The outer shell of a robotic mower floats on sliding holders in open pockets on the chassis. This part closes one pocket from above and keeps the slide in when someone lifts the machine by its shell.

Datum: the pocket's centre.
- The pocket is 67 mm long in x and 68.5 mm in y, with its rim 14.2 mm above its floor.
- In it a carriage, 23 mm in x, 68 mm in y and 13.9 mm high, slides ±10 mm in x.
- A round neck, 12 mm across, rises from it through your part and moves ±10 mm in both x and y.
- Two bosses for 3.5 mm screws end level with the rim, at (-28, -20) and (28, 20).

In the worst lift the carriage presses up with 60 N. Rain and grass dust get in. Three per mower give 60,000 a year.

A flat plate is enough, and low enough to leave the neck free. I blank it from stainless 304 sheet, with slot and holes in one stroke, which suits 60,000 a year and needs no coating.

The neck sweeps 12 + 2 x 10 = 32 mm each way. The opening is 34 mm square, so 1 mm remains on each side and the plate never acts as the stop. The carriage is 68 mm long in y, so its ends stay under the plate wherever it slides.

Thickness follows from the lift. The carriage's ends press on two side strips, about 25.5 mm from the centre. With the neck 10 mm off in y, the nearer strip takes 60 x 35.5 / 51 = 42 N. It is 19 mm wide, and the load sits up to 27 mm from the opening's corner. At 1.5 mm that bends it with about 160 MPa, under the steel's 210 MPa yield. A 1 mm sheet would reach 360 MPa and stay bent.

The outline is 71 x 72.5 mm, 2 mm over the pocket all round.

The part in build123d (millimetres):

```python
"""Holder guide. The origin is the pocket's centre at the height of its rim, on which the plate's underside lies."""

import math
from build123d import *

BUMP = 10
SCREWS = {2.9: (2.3, 3.3, 6.4), 3.5: (2.8, 3.9, 7.4), 4.2: (3.3, 4.6, 8.6), 5: (4, 5.5, 10.4)}
CARRIAGE = (23, 68, 13.9)
SLIDE_PLAY = 0.5
SPRING_ROOM = 22
NECK_D = 12
GUIDE_T = 1.5
GUIDE_SCREWS = [(-28, -20), (28, 20)]
POCKET = (CARRIAGE[0] + 2 * SPRING_ROOM, CARRIAGE[1] + SLIDE_PLAY, CARRIAGE[2] + 0.3)


def tan(degrees):
    return math.tan(math.radians(degrees))


def oblong(x0, x1, y0, y1, radius=0):
    return [(x0, y0, radius), (x1, y0, radius), (x1, y1, radius), (x0, y1, radius)]


def centred(length, width, radius=0, x=0, y=0):
    return oblong(x - length / 2, x + length / 2, y - width / 2, y + width / 2, radius)


def corners(points, z, inset):
    """Each corner (x, y, radius) moved inward by inset: its place, the ways in and out, and its new radius."""
    spots = [Vector(p[0], p[1], z) for p in points]
    hand = math.copysign(1, sum(a.cross(b).Z for a, b in zip(spots, spots[1:] + spots[:1])))
    for k, (spot, point) in enumerate(zip(spots, points)):
        come, go = (spot - spots[k - 1]).normalized(), (spots[(k + 1) % len(spots)] - spot).normalized()
        radius = point[2] if len(point) > 2 else 0
        if radius:
            radius = max(radius - inset * math.copysign(1, come.cross(go).Z * hand), 0.3)
        yield spot + Vector(0, 0, hand).cross(come + go) * (inset / (1 + come.dot(go))), come, go, radius


def contour(points, z=0, inset=0):
    """A closed outline of straight lines and rounded corners."""
    turns = []
    for spot, come, go, radius in corners(points, z, inset):
        half = math.acos(max(-1, min(1, come.dot(go)))) / 2
        reach = radius * math.tan(half)
        middle = spot + (go - come).normalized() * radius * (1 / math.cos(half) - 1) if reach > 1e-6 else None
        turns.append((spot - come * reach, middle, spot + go * reach))
    edges = []
    for (start, middle, end), after in zip(turns, turns[1:] + turns[:1]):
        if middle is not None:
            edges.append(Edge.make_three_point_arc(start, middle, end))
        if (after[0] - end).length > 1e-6:
            edges.append(Edge.make_line(end, after[0]))
    return Wire(edges)


def prism(points, z0, z1, inset=0):
    return Solid.extrude(Face(contour(points, z0, inset)), (0, 0, z1 - z0))


def peg(x, y, z0, z1, d, draft=0.0):
    """A round of diameter d at z1, growing by its draft toward z0."""
    plane, height = Plane((x, y, z1), z_dir=(0, 0, z0 - z1)), abs(z1 - z0)
    return Solid.make_cone(d / 2, d / 2 + height * tan(draft), height, plane) if draft else Solid.make_cylinder(d / 2, height, plane)


def clear(x, y, z0, z1, screw):
    return peg(x, y, z0, z1, SCREWS[screw][1])


GUIDE_PLATE, GUIDE_SLOT = centred(POCKET[0] + 4, POCKET[1] + 4, 4), centred(NECK_D + 2 * BUMP + 2, NECK_D + 2 * BUMP + 2, 5)

with BuildPart() as guide:
    add(prism(GUIDE_PLATE, 0, GUIDE_T))
    add([prism(GUIDE_SLOT, -1, 3), *(clear(x, y, -1, 3, 3.5) for x, y in GUIDE_SCREWS)], mode=Mode.SUBTRACT)

result = guide.part
```
